A hand lever at one end of a hollow rod has to open a valve at the other. Design the pin between them.

Datum: the rod's valve end. The rod is 102.5 mm long with a 3.3 mm bore, widened to 4.1 mm over the first 8 mm. The valve's flat end, 3.2 mm across, stands 7.3 mm inside. The lever is a hardened round bar, 5.5 mm thick, crossing the axis. At rest its flank meets the axis 106.8 mm from the datum, leaning 4 degrees from square. Pressed, it leans 21 degrees and has driven the pin in by 2.8 mm.

The push is up to 116 N. The pin must just touch both neighbours at rest and slide back freely under the valve's own force, packed in grease. 20,000 a year.

The distance between valve and lever, 106.8 - 7.3 mm, fixes the length at 99.5 mm. Diameter and ends remain to be chosen.

I use 3 mm C45 wire, a stock size, straightened and cut. In the 3.3 mm bore it has 0.15 mm a side for grease. With its ends guided there, so slender a pin buckles only at π² x 210,000 x 3.98 / 99.5² = 830 N, seven times the push.

The lever's flank tilts as it pushes, so a flat end would bear on its edge. A crown of 3 mm radius keeps the contact on the dome: at 21 degrees it lies 3 x sin 21° = 1.1 mm off the axis, inside the pin's 1.5 mm radius. The crown rubs under a point load, so that tip is hardened.

The other end stays flat, to bear squarely on the valve, with a 0.3 mm chamfer that leads it into the bore. Zinc plating protects the pin.

The part in CadQuery (millimetres):

```python
"""Release pin. Z = 0 is its flat end, 7.3 mm inside the rod's valve end; +Z points to the lever."""

import math

import cadquery as cq

EDGE = 0.3
PIN_D = 3
PIN_L = 99.5
CROWN_R = 3


def crown_z(x):
    """The height of the crown at this distance from the axis."""
    return PIN_L - CROWN_R + math.sqrt(CROWN_R**2 - x**2)


pin = (
    cq.Workplane("XZ")
    .moveTo(0, 0)
    .lineTo(PIN_D / 2, 0)
    .lineTo(PIN_D / 2, crown_z(PIN_D / 2))
    .threePointArc((PIN_D / 4, crown_z(PIN_D / 4)), (0, PIN_L))
    .close()
    .revolve(360, (0, 0), (0, 1))
    .faces("<Z")
    .edges()
    .chamfer(EDGE)
)

result = pin
```
